A palletizing robot's cables rise through the centre of its waist gearbox, which is full of grease. Please design the tube that keeps the two apart.

All heights are measured down from the top of the column's deck. The tube hangs in a 100 mm H7 bore from 0 to 30 mm; below that the deck opens to 116 mm. It turns with the column, a full turn at up to 85°/s. From 114 to 221 mm it passes through a gear sleeve of 104 mm bore that spins at about 530 rpm. A 100 mm lip seal in the fixed base runs on it from 228 to 240 mm. Inside hang two cable bundles, 25 and 20 mm thick, with centres 40 mm apart, and they twist as the robot turns. The tube is fitted from below, before the gearbox and its sleeve. No load but the seal's drag. 300 a year.

One diameter has to serve the deck's bore, the gap in the spinning sleeve and the seal, so the tube is 100 mm outside. That leaves 2 mm all round in the sleeve. The bundles need 62.5 mm side by side; a 90 mm bore gives them room to twist and leaves a 5 mm wall.

I turn it from drawn S355 tube and grind the outside, because the lip seal needs a smooth, round track. The top 30 mm is 0.07 mm larger and presses into the deck, which holds the tube and closes the grease path without screws. Under that band a collar, 106 mm across and 6 mm high, stops against the deck's step, so the press can't push it too far.

The tube is 250 mm long and ends 10 mm past the seal. A 1.5 mm chamfer outside the top end starts it in the deck's bore, and one inside each end leaves no sharp edge for the cables. The lower outer edge has a smooth taper instead, from 100 to 94.5 mm at 20° to the axis, because the seal is pushed on over it. A 1.5 mm chamfer would be too small and too steep for the lip: it would narrow the end only to 97 mm at 45°, where a 100 mm seal wants 94.5 mm. The taper is 7.6 mm long, so it starts 2.4 mm past the seal.

CAD program (OpenSCAD, mm):

```openscad
// Waist cable tube, drawn upside down: its top end is at z = 0, level with the top of the deck, and z runs down.

$fn = 240;

TUBE_PRESS = 0.07;
WAIST_TUBE = [100, 90, 250];
TUBE_BAND = 30;
TUBE_COLLAR = [106, 6];
SEAL_TAPER = [94.5, 7.6];  // end diameter and length: 20 degrees to the axis, to lead the seal's lip onto the tube

// Each corner: radius, height, chamfer
WAIST_CABLE_TUBE = [
    [WAIST_TUBE[1] / 2, 0, 1.5],
    [(WAIST_TUBE[0] + TUBE_PRESS) / 2, 0, 1.5],
    [(WAIST_TUBE[0] + TUBE_PRESS) / 2, TUBE_BAND, 0],
    [TUBE_COLLAR[0] / 2, TUBE_BAND, 0.5],
    [TUBE_COLLAR[0] / 2, TUBE_BAND + TUBE_COLLAR[1], 0.5],
    [WAIST_TUBE[0] / 2, TUBE_BAND + TUBE_COLLAR[1], 0],
    [WAIST_TUBE[0] / 2, WAIST_TUBE[2] - SEAL_TAPER[1], 0],
    [SEAL_TAPER[0] / 2, WAIST_TUBE[2], 0],
    [WAIST_TUBE[1] / 2, WAIST_TUBE[2], 1.5]
];

// The point at a distance from one corner towards another.
function towards(corner, other, distance) =
    let (way = [other[0] - corner[0], other[1] - corner[1]])
    [corner[0], corner[1]] + way * distance / norm(way);

// The points of a turned profile, with its chamfers.
function chamfered(profile) =
    let (n = len(profile))
    [
        for (k = [0 : n - 1])
            let (
                corner = profile[k],
                size = corner[2],
                others = [profile[(k + n - 1) % n], profile[(k + 1) % n]]
            )
            for (point = size > 0
                    ? [for (other = others) towards(corner, other, size)]
                    : [[corner[0], corner[1]]])
                point
    ];

module turned(profile) {
    rotate_extrude()
        polygon(chamfered(profile));
}

turned(WAIST_CABLE_TUBE);
```
